To empty an air filter's bowl by hand, the operator unscrews this outlet: water leaves through it, and it draws the drain valve 1.5 mm open and keeps it open when let go. Measured from the drain body's lower end, the body's M10 × 0.75 thread runs 8.5 mm up; the valve's stem hangs through the outlet, Ø5.6 down to 1.8 mm above that end and Ø3 from 0.5 mm above it, with a Ø1.6 cross pin, 6 mm long, whose upper side is 9.75 mm below; a knurled sleeve with an M8 × 1 thread joins on from 3.5 mm below, and a G1/4 lock nut, 11.4 mm inside its thread, must slip over the part at assembly. The valve resists with 62 N at 16 bar, its throat passes 14.5 mm² of rusty water, and yearly need is 20,000.

The outlet has to be pipe, screw and puller at once, and all three are concentric, so it is turned from brass bar and then nickel-plated 4 µm.

Its end face stands 0.75 mm above the pull pin, so the valve can shut fully while the screw is closed. Taking up that gap and 1.5 mm of lift needs 2.25 mm, three turns of the 0.75 mm pitch. So fine a thread doesn't run back under 62 N, and the valve stays open. After three turns over 4 mm of thread is still engaged.

The bore is Ø7 round the thick part of the stem, then narrows to Ø4.8. A straight Ø7 bore would let the 6 mm pin slip inside; now its ends rest on the face. The gaps round the stem are 13.9 and 11 mm², against the throat's 14.5 mm². While the screw holds the valve open, the pin lies across the mouth and covers 2 × 0.9 × 1.6 = 2.9 mm² of the 11. The 8.1 mm² left are 56% of the throat, so the mouth, not the throat, limits the flow when the bowl is emptied by hand.

A flange stops the screw against the body when it is closed. It is Ø11, because the lock nut passes over it.

CAD program (FreeCAD, mm):

```python
"""Drain screw. The outlet. Unscrewed by its sleeve, it draws the valve open by the pull pin, and stays so.
Heights (z) count from the valve's seat, 13 mm above the drain body's lower end."""

import FreeCAD as App
import Part
from FreeCAD import Vector

DRAIN_TAIL = 13
SLEEVE_TOP = -16.5
OUTLET_THREAD = 10
OUTLET_TOP = -6
OUTLET_END = -22


def revolved(*outline):
    """A body of revolution about z from corners (r, z)."""
    points = [Vector(r, 0, z) for r, z in outline]
    face = Part.Face(Part.makePolygon(points + points[:1]))
    return face.revolve(Vector(0, 0, 0), Vector(0, 0, 1), 360)


DRAIN_SCREW = [(3.4, OUTLET_END), (4, OUTLET_END + 0.6), (4, SLEEVE_TOP), (4.7, SLEEVE_TOP), (4.7, -DRAIN_TAIL - 1), (5.5, -DRAIN_TAIL - 1), (5.5, -DRAIN_TAIL), (4.5, -DRAIN_TAIL), (4.5, 1.5 - DRAIN_TAIL),
               (OUTLET_THREAD / 2, 1.5 - DRAIN_TAIL), (OUTLET_THREAD / 2, OUTLET_TOP - 0.5), (4.5, OUTLET_TOP), (3.5, OUTLET_TOP), (3.5, -DRAIN_TAIL - 1.5), (2.4, -DRAIN_TAIL - 2.16), (2.4, OUTLET_END)]

result = revolved(*DRAIN_SCREW)
Part.show(result)
```
